This plate is the top floor of a survey drone's tower, and a lidar stands on it.

- Positions are from the tower's axis, x forward.
- Below: four posts, 6 mm in diameter with M3 threads in their ends, at (±42.1, ±23.0).
- Above: four hexagonal standoffs, 5.5 mm across flats, at (±37, ±28). Their M3 studs pass down through the plate into lock nuts.
- Lidar and bracket weigh 0.29 kg. A hard landing multiplies that by six.
- With the lidar off, a socket driver must reach four M3 nuts below the plate, on a 30.5 mm square round the axis.
- Propellers turn outside a radius of 76 mm; stay within 70.
- Every gram shortens the flight.
- Make 100 a year, for dry sites. Carbon laminate can't be cut in the shop.

Six times 0.29 kg is 17 N, or 4.3 N at each standoff. Each standoff is only 7.1 mm from a post, so a corner of the plate sees about 31 N mm. With so little load, weight decides: 2 mm phenolic laminate, routed, at half the weight of aluminium.

The outline is an octagon, 96 mm across the square faces and 102 across the diagonals, with 3 mm corner radii. It stays within 54 mm of the axis, clear of the propellers.

The middle is a 50 mm square window with 8 mm corners. The nuts below sit 15.25 mm off each centre line, so a driver passes with room to spare. Four slots, 26 x 6 mm, lie between the window and the square faces.

All eight screw holes are 3.2 mm for M3. Between a post's hole and its standoff's hole there is 3.9 mm of material.

The part in CadQuery (millimetres):

```python
"""Top deck."""

from math import cos, radians, sin
import cadquery as cq

M3_CLEAR = 3.2
QUADRANTS = ((1, -1), (-1, -1), (-1, 1), (1, 1))
CLAMP_R = 42
CLAMP_PITCH = (8, 27)  # along and across a 45 degree line from the axis; half of each, with CLAMP_R, places a post
DECK_T, DECK_AF, DECK_DIAGONAL, DECK_CORNER = 2, 96, 102, 3
MOUNT_HOLES = [(37 * sx, 28 * sy) for sx, sy in QUADRANTS]


def polar(r, angle, across=0):
    a = radians(angle)
    return r * cos(a) - across * sin(a), r * sin(a) + across * cos(a)


def mirrored(x, y):
    return [(sx * x, sy * y) for sx, sy in QUADRANTS]


POST_X, POST_Y = polar(CLAMP_R + CLAMP_PITCH[0] / 2, 45, -CLAMP_PITCH[1] / 2)
SHORT_POSTS = mirrored(POST_X, POST_Y)


def octagon():
    diagonal = (
        cq.Workplane("XY")
        .rect(DECK_DIAGONAL, DECK_DIAGONAL)
        .extrude(DECK_T)
        .rotate((0, 0, 0), (0, 0, 1), 45)
    )
    return (
        cq.Workplane("XY")
        .rect(DECK_AF, DECK_AF)
        .extrude(DECK_T)
        .intersect(diagonal)
        .edges("|Z")
        .fillet(DECK_CORNER)
    )


window = cq.Workplane("XY").rect(50, 50).extrude(DECK_T).edges("|Z").fillet(8)

deck = (
    octagon()
    .cut(window)
    .polarArray(35, 0, 360, 4)
    .slot2D(26, 6, 90)
    .cutBlind(DECK_T)
    .pushPoints(SHORT_POSTS + MOUNT_HOLES)
    .circle(M3_CLEAR / 2)
    .cutBlind(DECK_T)
)

result = deck
```
